Valves hang under the outer link of a lift arm, in a sheet-metal trough. Its far side is to be closed by a cover that a fitter can take off for piping and service.

Positions are (distance out from the elbow's axis, depth below the link's underside), in mm. The trough's outer line runs (−55, 0), (−55, 111), (−20, 146), (256, 146), (716, 27); the cover must close it along this line. The link is a 90 mm square tube with M5 threads at (−39, −11), (313, −11) and (667, −11). Three lugs on the trough have M5 threads at (20, 134), (345, 111) and (640, 35).

A holding valve's 10 mm bleed button points at the cover from (472, 14) and ends 3 mm inside it. An operator must be able to press it in an emergency without tools. The cover carries no load beyond knocks. Washed down. 60 a year.

Nothing loads this cover, so it is one flat piece of 1.52 mm DC01 sheet, laser cut and painted. With no bends it lies flat against the trough's edge and comes away sideways once its screws are out.

The outline follows the trough and then rises 20 mm up the side of the link. That overlap holds the three upper screws 11 mm above the tube's lower edge, and screens the joint from spray. It doesn't keep out water that runs down the link, for the cover's upper edge faces up and stands 0.25 mm off the tube; the open bleed hole lets in more. The trough has no drain, and without one in the cover water would stand among the valves. So the cover has an 8 mm drain hole at (240, 140), at the outer end of the trough's level floor and with its lower edge 0.5 mm above it. Three more 5.5 mm holes meet the lugs, so the long lower edge is held near its rear, middle and nose and does not rattle.

The bleed button stays inside, where a knock can't press it. A 20 mm hole in front of it lets a fingertip through. Every corner but the lower one at the nose is rounded to about 3 mm, to match the trough's bends and to spare the fitter's hands.

The model, in FreeCAD:

```python
"""Shroud far side, the trough's cover.

x runs out from the elbow's axis, y up from the link's middle, which is 45 mm above its underside, and z inward from the cover's outer face.
The heights among the constants are above the floor.
"""

import math
import FreeCAD as App
import Part
from FreeCAD import Vector

GAUGE_16 = 1.52
CLEAR = {3: 3.4, 4: 4.5, 5: 5.5, 6: 6.6, 8: 9, 10: 11, 12: 13.5, 16: 17.5, 20: 22}  # ISO 273 medium
PLAY = 0.25  # each side, for what goes into or over the raw, painted tube
OUTER_SIDE = 90
OUTER_TOP = 2068
OUTER_MID = OUTER_TOP - OUTER_SIDE / 2
OUTER_REAR = -55
LIFT_E = 75
LIFT_CAP = 40.5
LIFT_FRONT = 492
LIFT_PORT_X = LIFT_FRONT - LIFT_CAP / 2
SHROUD_TOP, SHROUD_BOTTOM, SHROUD_CORNER, SHROUD_KNEE, SHROUD_NOSE, SHROUD_SLOPE, SHROUD_BEND = 1998, 1832, 35, 256, 716, 14.5, 1.6
SHROUD_IN, SHROUD_SCREW_X, SHROUD_SCREW_Z = OUTER_SIDE / 2 + PLAY, (-39, 313, 667), 1989
SHROUD_LINE = [(OUTER_REAR, SHROUD_BOTTOM + SHROUD_CORNER), (OUTER_REAR + SHROUD_CORNER, SHROUD_BOTTOM), (SHROUD_KNEE, SHROUD_BOTTOM),
               (SHROUD_NOSE, SHROUD_BOTTOM + (SHROUD_NOSE - SHROUD_KNEE) * math.tan(math.radians(SHROUD_SLOPE)))]
SIDE_LUG_SCREW = 10
SIDE_LUG_X = 20
SIDE_LUG_S = (95, 400)
HOLDING_DROP = 22
BLEED_HOLE = 20
DRAIN_HOLE = (240, SHROUD_BOTTOM + 6, 8)  # its lower edge is 0.5 above the inside of the trough's floor
SLOPE = App.Placement(Vector(SHROUD_KNEE, 0, SHROUD_BOTTOM), App.Rotation(Vector(0, 1, 0), -SHROUD_SLOPE))
SIDE_LUGS = [App.Placement(Vector(SIDE_LUG_X, SHROUD_IN, SHROUD_BOTTOM + GAUGE_16), App.Rotation()),
             *(SLOPE * App.Placement(Vector(s, SHROUD_IN, GAUGE_16), App.Rotation()) for s in SIDE_LUG_S)]


def shroud_side(holes):
    outline = [Vector(x, z - OUTER_MID, 0) for x, z in (*SHROUD_LINE, (SHROUD_NOSE, SHROUD_TOP), (OUTER_REAR, SHROUD_TOP))]
    side = Part.Face(Part.makePolygon(outline + outline[:1])).extrude(Vector(0, 0, GAUGE_16))
    corners = [e for e in side.Edges if e.BoundBox.ZLength > GAUGE_16 / 2
               and (e.CenterOfMass.x < SHROUD_NOSE - 1 or e.CenterOfMass.y > SHROUD_TOP - OUTER_MID - 1)]
    side = side.makeFillet(SHROUD_BEND + GAUGE_16, corners)
    for x, z, d in [*((x, SHROUD_SCREW_Z, CLEAR[5]) for x in SHROUD_SCREW_X), *holes]:
        side = side.cut(Part.makeCylinder(d / 2, GAUGE_16 + 2, Vector(x, z - OUTER_MID, -1)))
    return side


screws = [lug.multVec(Vector(0, 0, SIDE_LUG_SCREW)) for lug in SIDE_LUGS]

result = shroud_side([*((p.x, p.z, CLEAR[5]) for p in screws), (LIFT_PORT_X, OUTER_MID - LIFT_E / 2 - HOLDING_DROP, BLEED_HOLE), DRAIN_HOLE])
Part.show(result)
```
